Through an opening in the top of a robot's forearm, a fitter reaches the cable clamp and the wrist's cables. The opening is 194 mm long and 90 mm wide, in a tube 116 mm wide. Counting from the opening's rear edge, the flat seat round it has M4 threads at 20, 109 and 198 mm, 51 mm to each side of the centre line, and a raised pad begins at 208 mm. What is wanted is a closure that keeps out spatter and dust, adds little weight to a fast-moving arm, and comes off with one key. It is sealed with liquid gasket; 1,500 a year.

With no load but its own weight, the closure can be a flat sheet. Aluminium 5052-H32, 2 mm thick, weighs 218 × 113 × 2 mm³ × 2.7 g/cm³ = 133 g, and is stiff enough between screws at most 102 mm apart to press on the gasket.

It overlaps the opening by 12 mm at each end and 11.5 mm at the sides, which gives the gasket a land and stops 2 mm short of the raised pad. Six 4.5 mm holes take the M4 screws. Laser cutting makes outline and holes in one pass with no tool to pay for, and paint finishes it.

CAD program (build123d, mm):

```python
"""Forearm lid. The opening's rear edge is at x = 300, its centre line at y = 0 and the seat round it at z = 49."""

import math
from collections import namedtuple
from build123d import *

Holes = namedtuple("Holes", "side level spots d depth kind sink", defaults=("clear", 0))
Bore = namedtuple("Bore", "side level at d depth lead", defaults=(0,))
Pocket = namedtuple("Pocket", "side level discs depth")


def sign(side):
    return -1 if side[0] == "-" else 1


def polar(radius, angle, about=(0, 0)):
    return about[0] + radius * math.cos(math.radians(angle)), about[1] + radius * math.sin(math.radians(angle))


def grid(us, vs):
    return tuple((u, v) for u in us for v in vs)


def oblong(u0, u1, v0, v1, r):
    return [(u0 + r, v0 + r, r), (u1 - r, v0 + r, r), (u1 - r, v1 - r, r), (u0 + r, v1 - r, r)]


def grown(discs, by):
    return [(u, v, r + by) for u, v, r in discs]


def band(discs):
    """For each disc: where the outline meets it, the middle of its arc, and where it leaves."""
    leaves = [math.degrees(math.atan2(b[1] - a[1], b[0] - a[0]) - math.acos((a[2] - b[2]) / math.dist(a[:2], b[:2])))
              for a, b in zip(discs, discs[1:] + discs[:1])]
    arcs = []
    for (u, v, r), start, end in zip(discs, leaves[-1:] + leaves[:-1], leaves):
        wrap = (end - start) % 360 if r > 0 else -((start - end) % 360)
        arcs.append([polar(r, start + wrap * share, (u, v)) for share in (0, 0.5, 1)])
    return arcs


PITCH = {3: 0.5, 4: 0.7, 5: 0.8, 6: 1, 8: 1.25, 10: 1.5, 12: 1.75, 16: 2}  # ISO 261
TAP_DRILL = {3: 2.5, 4: 3.3, 5: 4.2, 6: 5, 8: 6.8, 10: 8.5, 12: 10.2, 16: 14}
CLEAR = {3: 3.4, 4: 4.5, 5: 5.5, 6: 6.6, 8: 9, 10: 11, 12: 13.5, 16: 18}  # ISO 273 medium, save M16, which has 17.5 there
SINK = {3: 6.5, 4: 8, 5: 10, 6: 11, 8: 15, 10: 17.5, 12: 20, 16: 26}  # counterbores
DRILL_POINT = 140
TUBE_Z = (-44, 48)
LID, LID_T = oblong(288, 506, -56.5, 56.5, 2), 2
LID_Z = TUBE_Z[1] + 1
LID_HOLES = Holes("+Z", LID_Z + LID_T, grid((320, 409, 498), (-51, 51)), 4, LID_T)
AXES = {"X": ((1, 0, 0), (0, 1, 0), (0, 0, 1)), "Y": ((0, 1, 0), (1, 0, 0), (0, 0, 1)), "Z": ((0, 0, 1), (1, 0, 0), (0, 1, 0))}
ADD = Mode.ADD
CUT = Mode.SUBTRACT
ASIDE = Mode.PRIVATE


def spot(side, level, u=0, v=0):
    normal, first, second = (Vector(a) for a in AXES[side[-1]])
    return normal * level + first * u + second * v


def on(side, level, u=0, v=0):
    """The plane that looks toward side, with its origin at a spot."""
    return Plane(spot(side, level, u, v), x_dir=AXES[side[-1]][1], z_dir=spot(side, sign(side)))


def outline(side, level, discs):
    if len(discs) == 1:
        return Wire.make_circle(discs[0][2], on(side, level, *discs[0][:2]))
    arcs, edges = [[spot(side, level, *p) for p in arc] for arc in band(discs)], []
    for arc, following in zip(arcs, arcs[1:] + arcs[:1]):
        edges += [Edge.make_three_point_arc(*arc), Edge.make_line(arc[2], following[0])]
    return Wire(edges)


def feature(solid, mode):
    if mode != ASIDE:
        add(solid, mode=mode)
    return solid


def rim(solid, axis, level):
    """The edges of a solid that lie at a level."""
    return [e for e in solid.edges() if all(abs((e @ t).dot(spot(axis, 1)) - level) < 1e-4 for t in (0, 0.5, 1))]


def slab(axis, start, end, discs, draft=0, edge=0, heel=0, mode=ADD, stock=(0, 0)):
    """An outline extruded from start to end; it narrows by the draft, and is rounded at its end (edge) and start (heel)."""
    if any(stock):  # a casting's machining stock carries the draft on
        way = math.copysign(1, end - start)
        start, end, discs = start - way * stock[0], end + way * stock[1], grown(discs, stock[0] * math.tan(math.radians(draft)))
    if draft:
        top = grown(discs, -abs(end - start) * math.tan(math.radians(draft)))
        if len(discs) == 1:
            solid = Solid.make_cone(discs[0][2], top[0][2], abs(end - start), on("+-"[end < start] + axis[-1], start, *discs[0][:2]))
        else:
            solid = Solid.make_loft([outline(axis, start, discs), outline(axis, end, top)], ruled=True)
    else:
        solid = Solid.extrude(Face(outline(axis, start, discs)), spot(axis, end - start))
    for radius, level in ((edge, end), (heel, start)):
        if radius:
            solid = solid.fillet(radius, rim(solid, axis, level))
    return feature(solid, mode)


def turned(profile, plane=Plane.XY, mode=ADD):
    """A profile of (diameter, height) revolved about the plane's normal."""
    section = Face(Wire.make_polygon([plane.from_local_coords((d / 2, 0, z)) for d, z in profile]))
    return feature(Solid.revolve(section, 360, Axis(plane.origin, plane.z_dir)), mode)


def drill_depth(holes):
    """How far the drill's full diameter goes in a blind hole."""
    return holes.depth + {"tap": 2.5 * PITCH.get(holes.d, 0), "ream": 1}.get(holes.kind, 0)


def drill_size(holes):
    if holes.kind.startswith("tap"):
        return TAP_DRILL[holes.d]
    return CLEAR[holes.d] if holes.kind == "clear" else round(holes.d - 0.2 * (holes.kind == "ream"), 1)


def drill_point(d):
    return d / 2 / math.tan(math.radians(DRILL_POINT / 2))


def hole_profile(holes):
    d, drill = holes.d, drill_size(holes)
    if holes.kind in ("tap", "ream", "blind"):
        deep = drill_depth(holes)
        steps = [(d, 0), (d, -holes.depth)] + [(drill, -holes.depth), (drill, -deep)] * (deep > holes.depth)
        return [(0, 0), *steps, (0, -deep - drill_point(drill))]
    size = drill if holes.kind == "clear" else d
    mouth = [(SINK[d], 0), (SINK[d], -holes.sink), (size, -holes.sink)] if holes.sink else [(size, 0)]
    return [(0, 0), *mouth, (size, -holes.depth), (0, -holes.depth)]


def machine(cuts):
    """Bores, pockets and holes."""
    for cut in cuts:
        if isinstance(cut, Pocket):
            slab(cut.side, cut.level, cut.level - sign(cut.side) * cut.depth, cut.discs, mode=CUT)
        elif isinstance(cut, Bore):
            mouth = [(cut.d + 2 * cut.lead, 0), (cut.d, -cut.lead)] if cut.lead else [(cut.d, 0)]
            turned([(0, 0), *mouth, (cut.d, -cut.depth), (0, -cut.depth)], on(cut.side, cut.level, *cut.at), CUT)
        else:
            add([turned(hole_profile(cut), on(cut.side, cut.level, *p), ASIDE) for p in cut.spots], mode=CUT)


with BuildPart() as lid:
    slab("Z", LID_Z, LID_Z + LID_T, LID)
    machine([LID_HOLES])

result = lid.part
```
